We need the small gear that turns a desk robot on its foot. It sits on a gear motor's 3 mm shaft, whose flat leaves 2.5 mm. The flat runs from 1 to 10 mm from the motor's face, and the shaft ends there. The gear may start 3.5 mm from that face.

It meshes with an acetal wheel of 72 teeth, module 0.8, 20° pressure angle, at 36 mm between centres. The wheel's teeth are 6 mm wide and lie 4.5 to 10.5 mm from the motor's face. The ratio is 4 to 1.

A friction clutch slips when the wheel sees 0.3 N m, so this gear never carries more than 0.075 N m. It turns at up to 30 rpm, indoors, without grease or upkeep, and must stay on the shaft by itself. Quantity: 2,000 a year.

Ratio and centre distance leave 18 teeth, which is just enough to avoid undercut at 20°. At slip the teeth carry 0.3 N m / 28.8 mm = 10.4 N. Over 6 mm of width that makes about 7 MPa at the root, so moulded acetal is strong enough, and it runs dry.

The gear is 7.5 wide and overlaps the wheel by 0.5 on one side and 1.0 on the other, so small errors in height don't shorten the contact.

The D-shaped bore is 0.09 smaller than the shaft. It grips by its press fit, and the flat carries the torque. A cone at the motor's end leads the shaft in.

Solid, the body would be some 4.6 mm thick between bore and tooth roots, and would sink as it cools. A ring-shaped core 5.5 deep leaves 1.2 mm under the teeth and 1.8 round the shaft.

The model, in CadQuery:

```python
"""Pan pinion. Its end toward the motor lies on z = 0, 3.5 from the motor's face, and z points away from the motor."""

import math
import cadquery as cq

DRAFT = 1
PAN_MODULE = 0.8
PAN_PINION_TEETH = 18
WHEEL_B = 6
MOTOR_SHAFT = 3
MOTOR_FLAT = 2.5
BACKLASH, DEDENDUM = 0.3, 1.4  # of the module; the wheel's teeth are made alike, and the pair takes up 0.32 between its centres


def tan(degrees):
    return math.tan(math.radians(degrees))


def gear_outline(module, teeth):
    """Involute teeth of 20 degrees, the first on +x."""
    pitch = module * teeth / 2
    base, root, tip = pitch * math.cos(math.radians(20)), pitch - module * DEDENDUM, pitch + module
    involute = lambda r: math.tan(math.acos(min(base / r, 1))) - math.acos(min(base / r, 1))
    half = lambda r: (math.pi / 2 - BACKLASH / 2) / teeth + involute(pitch) - involute(r)
    at = lambda r, a: (r * math.cos(a), r * math.sin(a))
    radii, step = [root + (tip - root) * k / 4 for k in range(5)], 2 * math.pi / teeth
    outline = cq.Workplane("XY")
    for a in (k * step for k in range(teeth)):
        outline = (
            outline.spline([at(r, a - half(r)) for r in radii])
            .threePointArc(at(tip, a), at(tip, a + half(tip)))
            .spline([at(r, a + half(r)) for r in reversed(radii)])
            .threePointArc(at(root, a + step / 2), at(root, a + step - half(root)))
        )
    return outline.close()


def flatted(d, flat, length):
    """A D-shaped shaft or hole, its flat toward +y."""
    beyond = cq.Workplane("XY").box(d, d, length, centered=(True, False, False)).translate((0, flat - d / 2, 0))
    return cq.Workplane("XY").circle(d / 2).extrude(length).cut(beyond)


width = WHEEL_B + 1.5
gear = gear_outline(PAN_MODULE, PAN_PINION_TEETH).extrude(width)
gear = gear.cut(flatted(MOTOR_SHAFT - 0.09, MOTOR_FLAT - 0.09, width))  # pressed on the N20's D shaft
gear = gear.cut(cq.Workplane(obj=cq.Solid.makeCone(MOTOR_SHAFT / 2 + 0.3, 0.9, 0.9)))

depth = 5.5
draft = depth * tan(DRAFT)
core = (  # cored to an even wall
    cq.Workplane("XZ")
    .polyline([(3.3, width), (4.9, width), (4.9 - draft, width - depth), (3.3 + draft, width - depth)])
    .close()
    .revolve(360, (0, 0, 0), (0, 1, 0))
)

result = gear.cut(core)
```
